- This part closes the open end of a robot's traverse beam, at a spot people walk past. It must leave no sharp corner there.
- Beam: steel tube, 180 mm wide and 100 mm high. Datum is the middle of its top edge at the open end.
- M4 threads in the beam's top, 10 and 35 mm back from the end, 64 mm either side of the middle.
- A belt cover, 87 mm wide, stands on the beam's top. It begins 7 mm back from the end and runs on inward.
- Two flat side sheets, 1.5 mm thick, will be joined to this part's edges. Their inner faces stand 90.75 mm from the middle.
- Load: knocks only. The beam is painted before this goes on. 300 a year.

Nobody should catch a head or hand on the end of the beam, so the closure is a half-round. A strip of 1.5 mm DC01 is laser-cut and rolled to 50.75 mm inside radius. That gives 101.5 mm between its legs: the upper one lies on the beam, and 1.5 mm of play is left underneath for paint and the tube's tolerance.

The legs are 65 mm long. They overlap the beam by 45 mm, which takes in both rows of screws, and carry the curve 20 mm clear of the tube's cut end.

A notch in the upper leg, 89 mm wide, passes round the belt cover with 1 mm on each side and at its end. The band is 181.5 mm wide, so the side sheets meet its edges and can be welded and ground flush before coating. The band curves one way only, so grinding alone would leave a square, sharp edge on each side sheet's outer face, round the curve and along both legs. Both edges are therefore rounded to 1 mm radius over their whole length, after the grinding, before coating. So are the outer edges and corners round the open end, where the nose slips over the beam. Along the sides the radius stays within the sheet's 1.5 mm and ends 0.5 mm short of the joint, so the band's own edges are left square to meet the sheets.

The part in CadQuery (millimetres):

```python
"""Nose band. Origin midway between the legs' free ends, 45 mm inward from the brief's datum and 50.75 mm below it; +X points out of the beam. The band lies on the beam's top and has its play below and beside.
Drawn before welding, with square edges; the welded nose's outer edges are rounded to 1 mm after grinding."""

import cadquery as cq

CLEAR = {3: 3.4, 4: 4.5, 5: 5.5, 6: 6.6, 8: 9, 10: 11, 16: 17.5}
SKIN = 1.5
BEAM_W = 180
BEAM_H = 100
IDLER_POST = (12, 84, 43)
IDLER_POST_X = 1552
NOSE_X, NOSE_LEG, NOSE_PLAY, NOSE_SCREWS = 1520, 65, 1.5, [(x, y) for x in (10, 35) for y in (-64, 64)]

reach = (BEAM_H + NOSE_PLAY) / 2 + SKIN
inner = reach - SKIN
notch = IDLER_POST_X + IDLER_POST[0] / 2 + 1 - NOSE_X

band = (
    cq.Workplane("XZ")
    .moveTo(0, reach)
    .lineTo(NOSE_LEG, reach)
    .threePointArc((NOSE_LEG + reach, 0), (NOSE_LEG, -reach))
    .lineTo(0, -reach)
    .lineTo(0, -inner)
    .lineTo(NOSE_LEG, -inner)
    .threePointArc((NOSE_LEG + inner, 0), (NOSE_LEG, inner))
    .lineTo(0, inner)
    .close()
    .extrude((BEAM_W + NOSE_PLAY) / 2, both=True)
)
band = band.cut(
    cq.Workplane("XY").box(notch, IDLER_POST[1] + 2 * SKIN + 2, reach, centered=(False, True, False))
)
band = band.cut(
    cq.Workplane("XY").pushPoints(NOSE_SCREWS).circle(CLEAR[4] / 2).extrude(reach)
)

result = band
```
